A ventilator needs a housing for its display and three setting knobs, read by someone standing and worked with gloves. It hangs on the front wall of the base.

Measure from its rear left bottom corner: x right, z up, depth forward. Four M4 screws come through the wall at x 26.5 and 128.5, z 12 and 27. Leads pass an 84 × 26 opening centred on x 74.5, z 22. Its top finishes level with the deck, at z 60. Room is 160 wide and 90 deep, without knobs.

- Display: board 98 × 60, holes 93 × 55, metal frame 96.8 × 39.5 standing 7.6 above the board.
- Potentiometers: 16.5 body, M7 bush 7 long, locating tab 7.8 off axis; knobs 19 across.
- Lid below: M3 screws at x 7.5 and 142, depth 7.5 and 44; its inner face is at z 3.
- A buzzer sits inside the right wall.

Hands will lean on the knobs. 30 a year.

Reading from above and turning knobs with gloves both call for a sloping face. At 45 degrees, from 10 mm up to the 60 mm top, it is 50 × 1.41 = 71 mm long, less 4 mm for the rounded upper edge, which is enough for the 60 mm display board. The housing comes to 149.5 × 80 × 60 mm with 3 mm walls.

It is printed in PETG on its left side. The face is then an upright wall and comes out smooth, and supports leave through the open underside.

The display looks through a 98.4 × 40.3 mm opening. Its board sits on posts 7.4 mm below the face, so the frame stands only 0.2 mm proud. The knobs are in one column at 25 mm pitch, which leaves 6 mm between them. The face is 1.5 mm thicker around the potentiometers, where hands press, but stays 3 mm under their nuts so that the short bushes reach through. Bosses inside the rear wall take M4 inserts for the wall screws. Four slots in the right wall let the buzzer be heard.

The part in CadQuery (millimetres):

```python
"""Console, about its rear left bottom corner. y runs to the rear, so depth is -y; WINDOW_X and CONSOLE_SCREWS count x from the base's left end, CONSOLE_X to the left of that corner."""

import math
import cadquery as cq

DECK_Z = 60
WINDOW_X, WINDOW_Z, WINDOW_W, WINDOW_H = 222, 22, 84, 26  # way for hose and leads into the console
VENT_W = 3
VENT_H = 24
VENT_PITCH = 8
COVER_T = 3
BOSS_D = 10
BOSS_H = 10
CONSOLE_X, CONSOLE_W, CONSOLE_D, CONSOLE_TOP, CONSOLE_LIP, CONSOLE_R = 147.5, 149.5, 80, 30, 10, 10
CONSOLE_T = 3
FACE_ANGLE = 45
DISPLAY_AT, DISPLAY_CUT, DISPLAY_SUNK = (56, 35), (98.4, 40.3), 7.4  # across the face and up it; the board's depth under it
DISPLAY_POST, DISPLAY_SCREW_SUNK = 7, 1.8
KNOB_X = 121.5
KNOB_FIRST = 10
KNOB_PITCH = 25
PAD_X, PAD_T = 114.5, 1.5  # the face is thicker round the potentiometers
CONSOLE_SCREWS = [(x, z) for x in (174, 276) for z in (12, 27)]  # x and z on the base's front wall
CONSOLE_COVER_SCREWS = [(x, y) for x in (7.5, CONSOLE_W - 7.5) for y in (-7.5, -44)]
SOUND_AT, SOUND_COUNT = (-25, 27), 4  # the alarm sounds through slots in the right wall, beside the buzzer
LCD_HX = 93  # screw holes, apart along x
LCD_HY = 55  # screw holes, apart along y
POT_D = 16.5  # body diameter
POT_BUSH = 7  # bush thread, major diameter
POT_TAB_Y = 7.8  # locating tab, from the shaft's axis up the face
CLEARANCE = {2: 2.4, 2.5: 2.9, 3: 3.4, 4: 4.5, 5: 5.5}  # screw holes; a heat-set insert's hole is its thread + 1
KNOB_PLACES = [(KNOB_X, KNOB_FIRST + k * KNOB_PITCH) for k in range(3)]
DISPLAY_SCREWS = [(DISPLAY_AT[0] + i * LCD_HX / 2, DISPLAY_AT[1] + k * LCD_HY / 2) for i in (-1, 1) for k in (-1, 1)]
FACE = cq.Plane((0, -CONSOLE_D, CONSOLE_LIP), (1, 0, 0), (0, -math.sin(math.radians(FACE_ANGLE)), math.cos(math.radians(FACE_ANGLE))))  # the console's sloping face


def on_face(offset=0):
    """A workplane along the sloping face, offset outwards."""
    return cq.Workplane(FACE).workplane(offset=offset)


inner_lip = CONSOLE_LIP + CONSOLE_T * (1 - math.sqrt(2))
console = (
    cq.Workplane("YZ")
    .polyline([(0, 0), (0, DECK_Z), (-CONSOLE_TOP, DECK_Z), (-CONSOLE_D, CONSOLE_LIP), (-CONSOLE_D, 0)])
    .close()
    .extrude(CONSOLE_W)
    .edges(cq.selectors.NearestToPointSelector((CONSOLE_W / 2, -CONSOLE_TOP, DECK_Z)))
    .fillet(CONSOLE_R)
)
inside = (
    cq.Workplane("YZ")
    .workplane(offset=CONSOLE_T)
    .polyline([
        (-CONSOLE_T, 0),
        (-CONSOLE_T, DECK_Z - CONSOLE_T),
        (-CONSOLE_D + DECK_Z - CONSOLE_T - inner_lip + CONSOLE_T, DECK_Z - CONSOLE_T),
        (CONSOLE_T - CONSOLE_D, inner_lip),
        (CONSOLE_T - CONSOLE_D, 0),
    ])
    .close()
    .extrude(CONSOLE_W - 2 * CONSOLE_T)
)
console = console.cut(inside)

# bears a hand on the knobs
pad = (
    on_face(-CONSOLE_T)
    .moveTo(PAD_X, 0)
    .rect(CONSOLE_W - CONSOLE_T - PAD_X, 2 * KNOB_PLACES[1][1], centered=False)
    .extrude(-PAD_T)
    .cut(on_face(-CONSOLE_T).pushPoints(KNOB_PLACES).circle(POT_D / 2 + 0.4).extrude(-PAD_T))
)
console = console.union(pad)
# posts for the display
console = console.union(on_face(-1).pushPoints(DISPLAY_SCREWS).circle(DISPLAY_POST / 2).extrude(1 - DISPLAY_SUNK))
console = console.cut(on_face().moveTo(*DISPLAY_AT).rect(*DISPLAY_CUT).extrude(-CONSOLE_T - 0.5))
console = console.cut(on_face().pushPoints(KNOB_PLACES).circle(POT_BUSH / 2 + 0.2).extrude(-CONSOLE_T - 0.5))
console = (
    console.copyWorkplane(on_face())
    .pushPoints(DISPLAY_SCREWS)
    .cboreHole(CLEARANCE[2.5], 2 * 2.6, DISPLAY_SCREW_SUNK, DISPLAY_SUNK)
)
# the potentiometers' tabs lock in these
console = console.cut(
    on_face(-CONSOLE_T - PAD_T)
    .pushPoints([(x, y + POT_TAB_Y) for x, y in KNOB_PLACES])
    .circle(1.6)
    .extrude(PAD_T + 1.7)
)

# bosses for the screws through the base's front wall
boss_places = [(x - CONSOLE_X, z) for x, z in CONSOLE_SCREWS]
console = console.union(cq.Workplane("XZ").pushPoints(boss_places).circle(BOSS_D / 2 + 0.5).extrude(BOSS_H + 2))
console = console.cut(cq.Workplane("XZ").pushPoints(boss_places).circle(2.5).extrude(BOSS_H))
window = (
    cq.Workplane("XZ", origin=(WINDOW_X - CONSOLE_X, 0, WINDOW_Z))
    .rect(WINDOW_W, WINDOW_H)
    .extrude(CONSOLE_T)
    .edges("|Y")
    .fillet(5)
)
console = console.cut(window)
console = console.cut(
    cq.Workplane("YZ")
    .workplane(offset=CONSOLE_W)
    .center(*SOUND_AT)
    .rarray(VENT_PITCH, VENT_PITCH, SOUND_COUNT, 1)
    .slot2D(VENT_H, VENT_W, 90)
    .extrude(-CONSOLE_T)
)
# bosses for the cover
cover_side = cq.Workplane("XY").workplane(offset=COVER_T)
console = console.union(cover_side.pushPoints(CONSOLE_COVER_SCREWS).rect(BOSS_D, BOSS_D).extrude(BOSS_H, combine=False))
console = console.cut(cover_side.pushPoints(CONSOLE_COVER_SCREWS).circle(2).extrude(8, combine=False))

result = console
```
